Rubber stop blocks, 10 mm high and 15 mm wide, limit a robot's shoulder; each needs a hard core bonded into its foot, through which one M4 × 10 button-head screw (head Ø7.6 × 2.2 mm) holds it to an aluminium casting. The casting has a flat face with a hole of Ø10.5 mm, 3.2 mm deep to where the drill's 118° cone begins, and the M4 thread begins 5 mm down. A crash pushes the block along that face with 4.4 kN, or squashes it against the face with 15 kN; the casting yields at 160 MPa. Core and screw head may take up no more than 3 mm of the block's height. There are three in each arm, 1,200 a year.

An M4 screw alone would see 500 MPa in shear, so the core carries the push itself. A spigot of Ø10.42 mm, 3 mm long, drops into the casting's hole. Less its bore it has 69 mm², so 4.4 kN makes 63 MPa. Against the hole's wall the pressure is about 156 MPa, just under the casting's yield, and this is the tight spot. Under 15 kN the collar may also sink into the casting until the spigot lands on the drill's cone, 0.4 mm further down; this is to be tested.

Above the face a Ø12.5 mm collar, 2.5 mm high, anchors the rubber. Its Ø8 mm pocket goes down to 0.3 mm above the face, so the screw's head ends flush with the collar and the rubber keeps 7.5 mm to squeeze. The floor under the head is 3.3 mm thick. C45 bar suits a round piece in these numbers: turned, drilled, parted off, then faced and the pocket plunged.

The model, in CadQuery:

```python
"""Stop core."""

import cadquery as cq

LEAD_IN = 0.5
SLIP = 0.04
CLEAR = {3: 3.4, 4: 4.5, 5: 5.5, 6: 6.6, 8: 9}

STOP_CORE, STOP_SPIGOT, STOP_POCKET, STOP_SEAT = (12.5, 2.5), (10.5, 3), 8, 0.3  # across and high; the head's pocket, and its floor


def make_stop_core():
    head = cq.Workplane("XY").circle(STOP_CORE[0] / 2).extrude(STOP_CORE[1]).faces(">Z").edges().chamfer(LEAD_IN)
    spigot = (
        cq.Workplane("XY")
        .circle(STOP_SPIGOT[0] / 2 - SLIP)
        .extrude(-STOP_SPIGOT[1])
        .faces("<Z")
        .edges()
        .chamfer(0.3)
    )
    return (
        head.union(spigot)
        .faces(">Z")
        .workplane(origin=(0, 0, 0))
        .cboreHole(CLEAR[4], STOP_POCKET, STOP_CORE[1] - STOP_SEAT)
    )


result = make_stop_core()
```
